Both rear casters of a mobile robot hang on one cross beam that rolls about a lengthwise pin, so that all wheels stay on an uneven floor. Design that beam; 200 a year.

Datum: the floor below the pin; y sideways, z up. The pin is 20 mm, at z = 64, and must sit in the beam without play. It turns in bearings whose flanges leave 24.2 mm; shims may fill the rest. The caster seats are 8 mm steel plates with undersides at z = 100. Their 32 mm wide tongues reach inward to y = ±98 and are joined to the beam for good. The caster plates begin at y = ±132.

The casters swivel about y = ±166, wheels 75 in diameter, trail 30. Allow 740 N on each. Overhead is a floor plate at z = 85, open from y = 86 to 204. Rubber pads at y = ±70, with faces at z = 82, end the roll at 2.5 degrees. Keep everything above z = 35.

The shape is a flat profile, so I cut it from 20 mm mild steel, which leaves 2 mm for a shim on each side.

A wheel turned inward sweeps close to the beam's ends. They therefore rise at 45 degrees from y = 93 and clear the tread by more than 4 mm. They pass through the floor plate's openings and end in flat tops at z = 100, from y = 92 to 126. That leaves 6 mm inside the tongue's end for a weld.

With a wheel turned outward, 740 N acts 196 mm from the pin: 145 N m. The middle is 40 deep. Less the bore and the screw hole it has about 3,580 mm³, so it sees 41 MPa.

The back slopes by 2.5 degrees to each side, so it lands flat on a pad at the end of the roll. An M6 screw from below draws the pin tight in its bore. Bore and screw hole are made after the seats are welded on, in a jig that holds the beam by them.

CAD program (OpenSCAD, mm):

```openscad
// Caster beam. Seen from the front, in the robot's y and z. Its back slopes so that it lands flat on a pad, and its ends rise at 45 degrees, clear of the swivelling casters.

$fn = 96;
eps = 0.01;

CLEAR_6 = 6.6;  // clearance hole
SKIRT_Z = 85;
CASTER_H = 100;
JOURNAL_D = 20;
BUSH_CHAMFER = 0.5;
NOSE_PAD = [30, 20, 3];
BEAM_Z = 64;
BEAM_T = 20;
BEAM_ROCK = 2.5;
// y and z on its underside; its raised end, from y to y
BEAM_KEEL = [20, 42];
BEAM_KNEE = [93, 54];
BEAM_END = [92, 126];
BEAM_R = 8;

drilled = true;

inner = BEAM_END[0];
outer = BEAM_END[1];
ridge = SKIRT_Z - NOSE_PAD[2];

elbow = [outer, BEAM_KNEE[1] + outer - BEAM_KNEE[0]];
notch = [inner, ridge - inner * tan(BEAM_ROCK)];

function unit(v) = v / norm(v);

// Arc of radius r that rounds the corner p on the way from a to b.
function rounded(a, p, b, r) =
    let (
        u = unit(a - p),
        v = unit(b - p),
        angle = acos(u * v),
        centre = p + unit(u + v) * r / sin(angle / 2),
        start = p + u * r / tan(angle / 2) - centre,
        from = atan2(start[1], start[0]),
        sweep = sign(v[0] * u[1] - v[1] * u[0]) * (180 - angle),
        steps = ceil($fn * abs(sweep) / 360)
    )
    [for (i = [0 : steps])
        centre + r * [cos(from + sweep * i / steps), sin(from + sweep * i / steps)]];

half = concat(
    [BEAM_KEEL],
    rounded(BEAM_KEEL, BEAM_KNEE, elbow, BEAM_R),
    rounded(BEAM_KNEE, elbow, [outer, CASTER_H], BEAM_R),
    [[outer, CASTER_H], [inner, CASTER_H]],
    rounded([inner, CASTER_H], notch, [0, ridge], BEAM_R)
);

module side() {
    polygon(concat(
        half,
        [[0, ridge]],
        [for (i = [len(half) - 1 : -1 : 0]) [-half[i][0], half[i][1]]]
    ));
}

module journal() {
    translate([0, BEAM_Z, 0]) {
        cylinder(d = JOURNAL_D, h = BEAM_T + 2 * eps, center = true);
        translate([0, 0, BEAM_T / 2 - BUSH_CHAMFER - eps])
            cylinder(
                r1 = JOURNAL_D / 2 - eps,
                r2 = JOURNAL_D / 2 + BUSH_CHAMFER + eps,
                h = BUSH_CHAMFER + 2 * eps
            );
    }
}

module screw_hole() {
    translate([0, BEAM_KEEL[1] - eps, 0])
        rotate([-90, 0, 0])
            cylinder(d = CLEAR_6, h = BEAM_Z - BEAM_KEEL[1] + eps);
}

module beam() {
    difference() {
        linear_extrude(height = BEAM_T, center = true)
            side();
        if (drilled) {
            journal();
            screw_hole();
        }
    }
}

beam();
```
